Datum: the centre of the joint, on the cross beam's axis.

- Joins a track's side frame to the front cross beam, so that a side can be exchanged.
- On the frame's side it is fixed to the end of an S355 tube, 100 mm wide and 80 mm high, whose axis lies 10 mm below the datum.
- On the other side it meets a 12 mm flange with four 13.5 mm holes at ±63 mm across and ±58 mm up, and two 12 mm pin holes at ±66 mm on the level centreline.
- M12 x 30 screws with 2.5 mm washers enter from that flange. The space behind this part lies between the track's runs, where a spanner is awkward.
- Worst load: 8.6 kN of shear and 1.7 kN m that opens the joint at top or bottom.
- Outdoors, in mud. 300 a year.

Screws can only be turned from the cross beam's side, so this flange holds the threads. It is S355, 15 mm thick, which gives M12 an engagement of 1.25 diameters. The M12 x 30 screw just fills it: 30 - 2.5 - 12 = 15.5 mm.

The moment pulls on two screws at a time with 1.7 kN m/116 mm = 14.7 kN, or 7.3 kN each, well below an M12's usual preload. Two 12 mm pins take the shear, so the screws needn't locate the joint.

The outline is 160 x 150 mm with 6 mm corners. That leaves 17 mm from each screw's centre to the edges, and 10 mm between pin hole and tube for the weld. The blank is laser-cut and tumbled. Its holes are drilled and tapped after welding, when the plate has finished moving.

The model, in OpenSCAD:

```openscad
// Frame flange.

$fn = 96;

BOLT = 12;
FLANGE_R = 6;
FRAME_FLANGE_T = 15;
FRONT_FLANGE = [160, 150];
FRONT_BOLTS = [126, 116];
FLANGE_PIN_D = 12;
FLANGE_PINS = [[-66, 0], [66, 0]];

function corners(width, height) =
    [for (i = [-1, 1], j = [-1, 1]) [i * width / 2, j * height / 2]];

// A flat plate about its middle; holes are [diameter, places].
module plate(width, height, radius, thickness, holes) {
    linear_extrude(thickness, center = true)
        difference() {
            offset(r = radius)
                square([width - 2 * radius, height - 2 * radius], center = true);
            for (hole = holes, place = hole[1])
                translate(place)
                    circle(d = hole[0]);
        }
}

size = FRONT_FLANGE;
bolts = FRONT_BOLTS;

plate(size[0], size[1], FLANGE_R, FRAME_FLANGE_T,
      [[BOLT, corners(bolts[0], bolts[1])], [FLANGE_PIN_D, FLANGE_PINS]]);
```
